A ring-shaped plastic trough holds a delicate magnetic core between two foam pads and has to be closed for good, without tools or glue, 6,000 times a year. Heights are from the trough's rim. The trough is open between radii of 64.6 and 73.4 mm, and its outside lies at 63 and 75 mm. A groove 0.6 mm deep runs round the inside of its outer wall, deepest 1 mm below the rim.

The upper pad starts 1.4 mm below the rim and must be pressed down to 2.6 mm below it. Enamelled wire, 0.8 mm thick, is then wound tightly over trough and lid, and the coil is heated to 100 °C while resin sets round it.

The closure has to find its place before the foam pushes back. A skirt 2.6 mm deep, chamfered by 0.5 mm, is already 1.4 mm inside the trough when it meets the pad. It has 0.15 mm of play on each side.

Six barbs, each 5 degrees long, then snap 0.5 mm behind the trough's wall. Their lead-in slopes gently and their backs are steep, so the pad cannot lift the lid.

The lid is injection moulded in PA6, which flexes enough to snap and bears 100 °C. A window 1 mm wide over each barb lets a blade of the mould form its back, so no sliding cores are needed.

The flange is 1.6 mm thick. The solid skirt is hollowed from above to leave walls of 1.6 to 2 mm, which limits sink marks. The upper outside corners have a 1.2 mm radius for the wire that passes over them.

The part in CadQuery (millimetres):

```python
"""Case lid."""

from math import radians, tan
import cadquery as cq

CORE_D = 138
CORE_W = 7
CASE_PLAY, CASE_WALL, CASE_FLOOR, CASE_R, CASE_INNER_R = 0.9, 1.6, 2, 1.2, 0.4
LID_T, LID_SKIRT, LID_PLAY, LID_LEAD, LID_CORE_TAPER = 1.6, 2.6, 0.15, 0.5, 10  # the skirt is well in the trough before the pads press
BARBS = 6
BARB_ARC = 5
BARB_DROP = 1
BARB_BACK = 20
CATCH = 0.5
BARB_WINDOW = 1
TROUGH_W = CORE_W + 2 * CASE_PLAY
CASE_W = TROUGH_W + 2 * CASE_WALL
SKIRT_R = (CORE_D + TROUGH_W) / 2 - LID_PLAY


def barb_section():
    """A barb on the lid's skirt: a lead-in and a steep back; z = 0 is the trough's rim."""
    rise = LID_PLAY + CATCH
    return (
        cq.Workplane("XZ")
        .polyline([
            (SKIRT_R, rise * tan(radians(BARB_BACK)) - BARB_DROP),
            (SKIRT_R, LID_LEAD - LID_SKIRT),
            (SKIRT_R + rise, -BARB_DROP),
        ])
        .close()
    )


def at_barbs(section):
    """Short arcs of that section, spaced evenly round the lid."""
    arc = section.revolve(BARB_ARC, (0, 0, 0), (0, 1, 0)).val()
    arcs = [
        arc.moved(cq.Location((0, 0, 0), (0, 0, 1), (i + 0.5) * 360 / BARBS))
        for i in range(BARBS)
    ]
    return cq.Workplane(obj=cq.Compound.makeCompound(arcs))


def barb_windows():
    """The openings over the barbs, through which the mould forms their backs."""
    rise = LID_PLAY + CATCH
    return at_barbs(
        cq.Workplane("XZ")
        .polyline([
            (SKIRT_R, rise * tan(radians(BARB_BACK)) - BARB_DROP),
            (SKIRT_R + rise, -BARB_DROP),
            (SKIRT_R + BARB_WINDOW, -BARB_DROP),
            (SKIRT_R + BARB_WINDOW, LID_T),
            (SKIRT_R, LID_T),
        ])
        .close()
    )


skirt_w = TROUGH_W - 2 * LID_PLAY
mid_r = CORE_D / 2
inner_r, outer_r = mid_r - CASE_W / 2, mid_r + CASE_W / 2
skirt_inner_r = mid_r - skirt_w / 2

# cored out to an even wall
core_z = CASE_FLOOR - LID_SKIRT
core_top = skirt_w / 2 - LID_T
core_bottom = core_top - (LID_T - core_z) * tan(radians(LID_CORE_TAPER))

lid = (
    cq.Workplane("XZ")
    .moveTo(inner_r, 0)
    .lineTo(skirt_inner_r, 0)
    .lineTo(skirt_inner_r, LID_LEAD - LID_SKIRT)
    .lineTo(skirt_inner_r + LID_LEAD, -LID_SKIRT)
    .lineTo(SKIRT_R - LID_LEAD, -LID_SKIRT)
    .lineTo(SKIRT_R, LID_LEAD - LID_SKIRT)
    .lineTo(SKIRT_R, 0)
    .lineTo(outer_r, 0)
    .lineTo(outer_r, LID_T - CASE_R)
    .tangentArcPoint((outer_r - CASE_R, LID_T), relative=False)
    .lineTo(mid_r + core_top, LID_T)
    .lineTo(mid_r + core_bottom, core_z)
    .lineTo(mid_r - core_bottom, core_z)
    .lineTo(mid_r - core_top, LID_T)
    .lineTo(inner_r + CASE_R, LID_T)
    .tangentArcPoint((inner_r, LID_T - CASE_R), relative=False)
    .close()
    .revolve(360, (0, 0, 0), (0, 1, 0))
    .edges("%CIRCLE")
    .filter(lambda e: abs(e.Center().z - core_z) < 0.01)
    .fillet(CASE_INNER_R)
)
lid = lid.union(at_barbs(barb_section())).cut(barb_windows())

result = lid
```
